Leads and combs hang from sliding hooks under a grooming table. The hooks' rings need something to slide on.

- Two cups hold its ends. Each is 19.5 mm in bore and 6 mm deep, and their floors are 174 mm apart. The cups are screwed up after it is in place; nothing else fastens it.
- Three rings of 20 mm bore slide along it and must not stick.
- Each hook carries up to 20 N, and all three may stand together in the middle.
- Metal rings rub it for years, with water and disinfectant about, so its surface must not flake or rust.
- Quantity: 2,000 a year.

Rings sliding for years would wear through paint, so the surface has to be the metal itself: stainless 304 tube, sawn and polished.

The 19 mm diameter enters the 19.5 mm cups freely and leaves the rings 1 mm of play. A 1 mm wall is plenty: 60 N in the middle of 174 mm is 2.6 N m, or 11 MPa.

It is cut to 173 mm. With 1 mm to spare between the cup floors, the cups can be screwed up without forcing, and at least 5 mm of tube always stays in each. No holes or threads are needed, so the rings meet no edge on their way.

The part in FreeCAD (millimetres):

```python
"""Rail."""

import FreeCAD as App
import Part
from FreeCAD import Vector

TOP_X = -18
BEARER_X = (-148, 78, 276)
RAIL_D = 19
RAIL_WALL = 1
RAIL_INSET = 7
RAIL_PLAY = 1
HOLDER_L = 15
HOLDER_DEPTH = 6
HOLDER_SCREW = 4
RAIL_X = (TOP_X + BEARER_X[1] + RAIL_INSET, TOP_X + BEARER_X[2] - RAIL_INSET)  # the two screws
RAIL_L = RAIL_X[1] - RAIL_X[0] - 2 * (HOLDER_L - HOLDER_DEPTH - HOLDER_SCREW) - RAIL_PLAY
d = RAIL_D
wall = RAIL_WALL
length = RAIL_L

origin = Vector(0, 0, 0)
axis = Vector(1, 0, 0)
outer = Part.makeCylinder(d / 2, length, origin, axis)
inner = Part.makeCylinder(d / 2 - wall, length, origin, axis)

result = outer.cut(inner)
Part.show(result)
```
